Two of these carry the legs of a walking toy; at 100,000 toys that is 200,000 a year. Each passes through a plastic gearbox and holds a rocking nylon arm at either end. From the gearbox's middle, the walls have 4.07 mm bores from 13.4 to 19 mm on both sides, or to 26.9 mm for one of the two axles, and the arms have 4.1 mm bores that end at 30 mm. The arms rock 7.5° each way about once a second, in grease. They need 0.15 mm of end play and must come off for repair, held by bought DIN 6799 clips of size 3.2, which are 0.6 mm thick. In the worst case a child pulls a foot sideways with 30 N, 87 mm below the axle, and it must not stay bent. The axle is pushed in from one side through both walls.

The pull makes 30 × 87 = 2,610 N mm at the gearbox wall. In a 4 mm round that is 32M/πd³ = 415 MPa. Plain soft steel would stay bent, so I take bolt wire, 23MnB4, hardened like a class 10.9 screw, which yields at about 900 MPa.

At this volume, turning each pin from bar would waste time and metal. The wire is cut to 63.5 mm, its ends are pointed in one blow, and the grooves are rolled. Hardening follows, then zinc against rust.

The shape is the same at both ends, so it cannot be fitted the wrong way round. Each groove starts 30.15 mm from the middle, which gives the 0.15 mm of end play. It is 0.65 mm wide for the 0.6 mm clip and 3.2 mm across at its bottom. It lies outside the arm, where the bending has died away, so the thinner section does no harm. Beyond it, 0.95 mm of the axle holds the clip, including a 0.3 mm chamfer that finds the bores.

The model, in CadQuery:

```python
"""Hip axle."""

import cadquery as cq

HIP_AXLE_D = 4
HIP_AXLE_END = 1.6
GROOVE_D = 3.2
GROOVE_W = 0.65
SHAFT_CHAMFER = 0.3
LEG_X = 28.5
LEVER_T = 3
END_PLAY = 0.15  # at each face of a hip's eye


GROOVE_X = LEG_X + LEVER_T / 2 + END_PLAY


def make_hip_axle():
    """It passes through both walls of the gearbox and carries a lever or a link at each end."""
    axle = (
        cq.Workplane("XY")
        .circle(HIP_AXLE_D / 2)
        .extrude(GROOVE_X + HIP_AXLE_END, both=True)
        .edges("%CIRCLE and (>Z or <Z)")
        .chamfer(SHAFT_CHAMFER)
    )
    groove = (
        cq.Workplane("XY", origin=(0, 0, GROOVE_X))
        .circle(HIP_AXLE_D)
        .circle(GROOVE_D / 2)
        .extrude(GROOVE_W)
    )
    return axle.cut(groove).cut(groove.mirror("XY"))


result = make_hip_axle()
```
